A magnetic sensor has to sit close to a wheel that runs in open water, while its electronics stay dry inside a pod. The sensor is on a board of 46 × 7.6 × 1 mm, with the sensing chip at the far end and three thin wires at the near one. Measured outward from the face of the pod's port: the port's bore is 12.35 mm, a 12 × 2 mm O-ring sits in a gland 15.2 mm across that begins 1.2 mm inside the face, and two pilot holes for 2.9 mm screws lie 13.5 mm to either side. The wheel housing's wall stands 49.5 mm out, and 30 mm out a rib of the filter crosses 9 mm below the port's axis. Pressure is 20 kPa at 2 m depth; 30,000 a year.

A closed finger brings the board out to the wheel without a wire in the water. PC-ABS is non-magnetic and moulds to the accuracy that an O-ring needs.

The finger is 48 mm long with a 2 mm closed end, and stops 1.5 mm short of the wheel housing. It is 12 mm thick at the flange and 11 mm at the tip, so it clears the filter's rib by 3 mm. The bore narrows with the outside, from 7.3 mm to 6.3 mm, which keeps the wall even and lets the long core draw.

Two grooves in the bore take the board's edges. They are 7.9 mm apart and 1.2 mm wide at the far end, and widen toward the mouth, so the board starts in easily. 1 mm circuit board commonly varies by ±0.1 mm, and in grooves only 1 mm wide one of 1.1 mm jams about 5 mm short, with the chip that much farther from the wheel. Its routed width commonly varies by ±0.2 mm, and in grooves 7.7 mm apart a board 7.8 mm across jams just as far out. The grooves leave the largest board, 7.8 × 1.1 mm, a play of 0.1 mm each way at the far end, so every board reaches its place. At their corners about 1.5 mm of the finger's wall remains.

A 6 mm spigot with a tapered nose enters the O-ring without cutting it. The 2.5 mm flange has two lugs for the screws.

The part in FreeCAD (millimetres):

```python
"""Sensor tube. A closed finger that holds the Hall board beside the magnet wheel."""

import math
import FreeCAD as App
import Part
from FreeCAD import Vector

PORT_D = 12
PORT_SCREW = 13.5
PORT_FLANGE_T, TUBE_L = 2.5, 48
HALL_BOARD = (46, 7.6, 1)


def lean(height, degrees=1.0):
    """How far a drafted face moves over that height."""
    return abs(height) * math.tan(math.radians(degrees))


def peg(at, d, h, draft=0.6):
    """A boss or a core pin: d across at its start, narrowing over h upward."""
    return Part.makeCone(d / 2, d / 2 - lean(h, draft), h, Vector(*at))


def slab(w, l, z0, z1, draft=1.0):
    """A block, w x l at z0, that narrows toward z1."""
    def rectangle(less, z):
        x, y = w / 2 - less, l / 2 - less
        return Part.makePolygon([Vector(-x, -y, z), Vector(x, -y, z), Vector(x, y, z), Vector(-x, y, z), Vector(-x, -y, z)])
    return Part.makeLoft([rectangle(0, z0), rectangle(lean(z1 - z0, draft), z1)], True, True)


def port_flange(thick=PORT_FLANGE_T):
    """Flange and hollow spigot of what plugs into a port of the pod; z points out of the pod."""
    x, r = PORT_SCREW, 4
    slot = Part.Wire([
        Part.LineSegment(Vector(-x, -r, 0), Vector(x, -r, 0)).toShape(),
        Part.Arc(Vector(x, -r, 0), Vector(x + r, 0, 0), Vector(x, r, 0)).toShape(),
        Part.LineSegment(Vector(x, r, 0), Vector(-x, r, 0)).toShape(),
        Part.Arc(Vector(-x, r, 0), Vector(-x - r, 0, 0), Vector(-x, -r, 0)).toShape(),
    ])
    flange = Part.makeCylinder(PORT_D / 2 + 3.7, thick).fuse(Part.Face(slot).extrude(Vector(0, 0, thick)))
    for side in (-1, 1):
        flange = flange.cut(Part.makeCylinder(1.6, thick + 2, Vector(side * PORT_SCREW, 0, -1)))

    spigot = Part.makeCone(PORT_D / 2 - 0.4, PORT_D / 2 - 0.05, 1, Vector(0, 0, -6))
    spigot = spigot.fuse(Part.makeCone(PORT_D / 2 - 0.05, PORT_D / 2 + 0.02, 5, Vector(0, 0, -5)))
    spigot = spigot.cut(Part.makeCone(3.8, 3.7, 6, Vector(0, 0, -6)))
    return flange.fuse(spigot).removeSplitter()


tube = port_flange().fuse(peg((0, 0, 2), 12, TUBE_L - 2)).removeSplitter()
tube = tube.cut(peg((0, 0, 0), 7.3, TUBE_L - 2))
tube = tube.cut(slab(HALL_BOARD[1] + 0.3, HALL_BOARD[2] + 0.2, TUBE_L - 2, -6, draft=-0.55))  # the grooves take a board of up to 7.8 x 1.1

result = tube.removeSplitter()
Part.show(result)
```
